This link joins the shoulder and elbow of a robot arm that carries 5 kg.

Neighbours, measured along the link from the shoulder joint's seating face:
1. At 0: a spigot Ø99.9, 10.5 long, with sixteen M4 radial threads at 5.25, the first at 11.25°, and an M3 locating thread at 180°.
2. At 274: the elbow's seating face, its spigot Ø77.9 and 9.5 long pointing back. Twelve M4 threads lie 4.75 from that face, the first at 15°, with an M3 locating thread at 180°.
3. At 42, at 100° round the link: a cable grommet that needs a Ø8 hole.

Power and signal wires run through the middle. The load is 217 N·m at peak, as bending or as twist. With 5 kg at 889 mm from the shoulder axis, which lies 82 mm behind the first face, the link may add no more than 0.15 mm of sag there. Make 200 a year.

Sag decides this link, so I want a wide, thin tube. Ø80 with a 70 mm bore has a second moment of 832,000 mm⁴. With an average moment of 33 N·m from the load, it bends 0.16 mrad over its length, about 0.11 mm at the load. Stress is minor: 217,000 / 20,800 = 10 MPa, and some 31 MPa at the edge of the cable hole.

I turn it in one piece from seamless 6061-T6 tube. Welded end rings would soften the metal and need truing afterwards.

Each end opens into a ring with a 4 mm wall, bored Ø100 and Ø78, so both spigots have 0.1 mm of play. The recesses are 11 and 10 mm deep: the ring's end seats on the joint's face and the spigot stops 0.5 mm short. The outside flares down to the tube over 16 mm at the shoulder and 8 mm at the elbow, with a 12 mm radius, which avoids a sharp step. Clearance holes are drilled radially for the M4 screws.

The part in CadQuery (millimetres):

```python
"""Upper arm."""

import cadquery as cq

LEAD, EDGE, RUN = 0.5, 0.3, 0.5  # lead-in chamfer, broken edge, running gap
CLEAR = {2: 2.2, 2.5: 2.7, 3: 3.2, 4: 4.3, 5: 5.3, 6: 6.4, 8: 9}

# gap: width of the bright coupling ring
# ring_screw: diameter, length, count
LARGE = dict(branch_x=82, gap=11, ring_d=108, spigot_d=100, ring_screw=(4, 10, 16))
MEDIUM = dict(branch_x=52, gap=10, ring_d=86, spigot_d=78, ring_screw=(4, 10, 12))
UPPER_ARM, UPPER_D, UPPER_FLARE = 408, 80, 16
UPPER_BORE = 70
UPPER_L = UPPER_ARM - LARGE["branch_x"] - MEDIUM["branch_x"]
ARM_PORT = (42, 100)
ENTRY_D = 8


def drill_round(body, d, count, z, start, hole_d, depth):
    """Cuts radial holes round a cylinder."""
    tool = cq.Workplane("YZ", origin=(d / 2 - depth, 0, z)).circle(hole_d / 2).extrude(depth + 1)
    for k in range(count):
        body = body.cut(tool.rotate((0, 0, 0), (0, 0, 1), start + k * 360 / count))
    return body


def ring_holes(body, m, z):
    wall = (m["ring_d"] - m["spigot_d"]) / 2 + LEAD
    screw_d, _, count = m["ring_screw"]
    body = drill_round(body, m["ring_d"], count, z, 180 / count, CLEAR[screw_d], wall)
    # One grub screw between two of the others clocks the coupling
    return drill_round(body, m["ring_d"], 1, z, 180, 3.1, wall)


def link_section(length, d, bore, near, far, near_flare, far_flare):
    """A tube that flares into a coupling ring at each end."""
    def end(m, flare):
        gap, spigot_d, ring_d = m["gap"], m["spigot_d"], m["ring_d"]
        return [(bore / 2, gap), (spigot_d / 2, gap), (spigot_d / 2, 0), (ring_d / 2, 0), (ring_d / 2, gap + 2), (d / 2, gap + 2 + flare)]
    return end(near, near_flare) + [(r, length - z) for r, z in reversed(end(far, far_flare))]


upper_arm = (
    cq.Workplane("XZ")
    .polyline(link_section(UPPER_L, UPPER_D, UPPER_BORE, LARGE, MEDIUM, UPPER_FLARE, 8))
    .close()
    .revolve(360, (0, 0, 0), (0, 1, 0))
)
# where the flares meet the tube
upper_arm = upper_arm.edges("%CIRCLE").filter(lambda e: abs(e.radius() - UPPER_D / 2) < 0.01).fillet(12)
upper_arm = upper_arm.faces("<Z or >Z").edges().chamfer(EDGE)

upper_arm = ring_holes(upper_arm, LARGE, (LARGE["gap"] - RUN) / 2)
upper_arm = ring_holes(upper_arm, MEDIUM, UPPER_L - (MEDIUM["gap"] - RUN) / 2)

# cable entry
upper_arm = drill_round(upper_arm, UPPER_D, 1, *ARM_PORT, ENTRY_D, 6)

result = upper_arm
```
